Under the lid of a robot's round coin can, this disc centres the lid in the can's 73 mm bore and guides coins 16 to 26 mm across and up to 2.4 mm thick, which drop on edge from a 36 mm long slot above, so that each cuts a light beam along a diameter square to that slot, 33 mm below the rim. A 2 mm steel hook hangs through it on the beam's line: its 8 mm wide stem is centred 27 mm from the axis, its toe reaches out to 37.8 mm, its 15 mm wide head lies on top, and a tug at the locked lid pulls it down. Inside the can a lifting eye ends 7 mm below the rim; 60 discs are needed a year.

The smallest coin sets the slot. In a slot 30 mm long a 16 mm coin can lie (30 - 16) / 2 = 7 mm off centre, less than its 8 mm radius, so it still covers the beam's axis. In the 36 mm slot above it could lie 10 mm off and be missed. A 26 mm coin passes with 4 mm to spare. The slot is 5 mm wide.

The disc is laser-cut from 4 mm birch plywood, which leaves 3 mm above the lifting eye, and is glued under the lid. At 72.2 mm across it has 0.4 mm of play all round in the can.

The hook's toe reaches past the disc's rim, so its slot, 2.2 mm wide, is open there and the hook slides in from the side. The head rests on only 3.4 mm of wood at the slot's inner end. Glue must carry most of a hard tug, which is to be tested.

The model, in build123d:

```python
"""Coin plug. It centres the lid in the can, and its shorter slot centres each coin on the beam."""

from build123d import *

PLY4 = 4
STEEL_T = 2
PLAY = 0.2  # of the hook in its slot
CAN_D = 76
CAN_WALL = 1.5
PLUG_SLOT = (5, 30)
HOOK_R = 27
HOOK_STEM = 8

with BuildPart() as plug:
    with BuildSketch():
        Circle(CAN_D / 2 - CAN_WALL - 0.4)
        with Locations(((HOOK_STEM + PLAY) / 2 - HOOK_R, 0)):
            Rectangle(HOOK_R, STEEL_T + PLAY, align=(Align.MAX, Align.CENTER), mode=Mode.SUBTRACT)
        Rectangle(*PLUG_SLOT, mode=Mode.SUBTRACT)
    extrude(amount=PLY4)

result = plug.part
```
